Design the sun gear of the second stage in a wheel-hub reducer. It takes its torque from the first stage's carrier, up to 58 N m, and passes it to three planets.

Stations run outward from the face behind the planets. The planets have 25 teeth of module 1.25 at 20 degrees, on a 56.25 mm circle, and lie between 1.15 and 16.85 mm. Their ring has 70 teeth. A 6804 bearing (20 x 32 x 7) carries the sun from 19 to 26 mm, followed by a 3 mm spacer. The carrier is 6 mm thick, starts at 29 mm and has a hexagonal hole 17 mm across flats. Another shaft, 11 mm in diameter, runs through the middle of the sun at six times its speed.

It all runs in grease in a closed housing. One per reducer, 400 a year.

The planets' circle leaves room for 20 teeth: 1.25 x (20 + 25) / 2 = 28.125 mm. Each mesh carries 58 / 0.0125 / 3 = 1550 N, so the sun is case-hardened 16MnCr5, hobbed and ground. The teeth are 17 mm long and overlap the planets at both ends.

Behind them the shaft drops to 21.5 mm, just under the tooth root, so the hob runs out freely. That same step is the bearing's shoulder. The bearing seat is 20.01 mm.

The last 6.5 mm is a hexagon, 0.06 mm tight in the carrier. It carries the torque by its shape, where a keyway would cut into a thin wall. The 12 mm bore clears the inner shaft by 0.5 mm all round and leaves 2.5 mm of steel under the hexagon's flats. Taken as a tube of 17 x 12 mm, that section sees about 80 MPa in torsion. A taper at the end leads the hexagon into the carrier.

The part in CadQuery (millimetres):

```python
"""Second sun. z runs outward from its toothed end, which stands at the brief's station 0.5 mm.
The _Y values count from a plane 51 mm further in than the brief's stations."""

import math
import cadquery as cq

TIGHT = 0.01
HEAVY = 0.06
EDGE, LEAD = 0.3, 0.5
BLOCK_T = 50
FLANGE_SINK = 5
PRESSURE_ANGLE = 20
M2 = 1.25
SUN2 = 20
BACKLASH2 = 0.06
MAIN, MIDDLE = (80, 100, 10), (20, 32, 7)
HUB_SEAL = (85, 100, 7)
MIDDLE_SEAT = MIDDLE[0] + TIGHT
FLANGE_T = 11
AXLE_Y = BLOCK_T / 2 - FLANGE_SINK
HUB_Y = AXLE_Y + FLANGE_T + 1
INNER_BEARING_Y = HUB_Y + HUB_SEAL[2] + 1
WEB_Y = INNER_BEARING_Y + MAIN[2] + 1
PILLAR_H = 18
END_PLATE_Y = WEB_Y + PILLAR_H
MIDDLE_BEARING_Y = END_PLATE_Y + 1
SPACER_L = 3
CARRIER_T = 6
HEXAGON = 17
SUN_BORE = 12
CARRIER_Y = MIDDLE_BEARING_Y + MIDDLE[2] + SPACER_L
SUN2_Y, SUN2_W = WEB_Y + 0.5, PILLAR_H - 1
SUN1_Y = CARRIER_Y + CARRIER_T


def polar(radius, angle):
    return radius * math.cos(math.radians(angle)), radius * math.sin(math.radians(angle))


def tooth_flank(module, teeth, tip, root, thinner):
    """(radius, half angle) points of one involute flank, from root to tip."""
    pitch = module * teeth / 2
    base = pitch * math.cos(math.radians(PRESSURE_ANGLE))
    involute = lambda r: math.sqrt((r / base) ** 2 - 1) - math.acos(min(1, base / r))
    half = lambda r: math.degrees((math.pi * module / 2 - thinner) / (2 * pitch) + involute(pitch) - involute(r))
    return [(root, half(base))] + [(r, half(r)) for r in (base, base + 0.45 * (tip - base), tip)]


def spur_gaps(module, teeth, backlash, width):
    """What a hob takes out of a spur wheel's blank."""
    pitch = module * teeth / 2
    flank = tooth_flank(module, teeth, pitch + 1.1 * module, pitch - 1.25 * module, backlash)
    (root, foot), tip = flank[0], flank[-1][0]
    gaps = cq.Workplane("XY").circle(pitch + 2 * module).moveTo(*polar(root, -foot))
    for k in range(teeth):
        turn = 360 * k / teeth
        up, down = ([polar(r, turn + side * a) for r, a in flank] for side in (-1, 1))
        gaps = (
            gaps.lineTo(*up[1])
            .threePointArc(up[2], up[3])
            .threePointArc(polar(tip, turn), down[3])
            .threePointArc(down[2], down[1])
            .lineTo(*down[0])
            .threePointArc(polar(root, turn + 180 / teeth), polar(root, turn + 360 / teeth - foot))
        )
    return gaps.close().extrude(width)


def tip_d(module, teeth):
    return module * (teeth + 2)


SUN_COLLAR = M2 * (SUN2 - 2.5) - 0.375
HEXAGON_Y = CARRIER_Y - 0.5

bore_r, tip_r = SUN_BORE / 2, tip_d(M2, SUN2) / 2
length = SUN1_Y - SUN2_Y
shoulder = MIDDLE_BEARING_Y - SUN2_Y

# A closed half section as (radius, z) points, with its chamfers cut.
SUN2_SECTION = [
    (bore_r, LEAD), (bore_r + LEAD, 0),
    (tip_r - LEAD, 0), (tip_r, LEAD),
    (tip_r, SUN2_W - EDGE), (tip_r - EDGE, SUN2_W),
    (SUN_COLLAR / 2, SUN2_W), (SUN_COLLAR / 2, shoulder),
    (MIDDLE_SEAT / 2, shoulder), (MIDDLE_SEAT / 2, length - 1.7),
    ((HEXAGON - 0.6) / 2, length),
    (bore_r + EDGE, length), (bore_r, length - EDGE),
]

around_hexagon = (
    cq.Workplane("XY", origin=(0, 0, HEXAGON_Y - SUN2_Y))
    .circle(MIDDLE[0])
    .polygon(6, (HEXAGON + HEAVY) / math.cos(math.radians(30)))
    .extrude(SUN1_Y - HEXAGON_Y)
    .rotate((0, 0, 0), (0, 0, 1), 30)
)

sun = (
    cq.Workplane("XZ")
    .polyline(SUN2_SECTION)
    .close()
    .revolve(360, (0, 0, 0), (0, 1, 0))
    .cut(spur_gaps(M2, SUN2, BACKLASH2, SUN2_W))
    .cut(around_hexagon)
)

result = sun
```
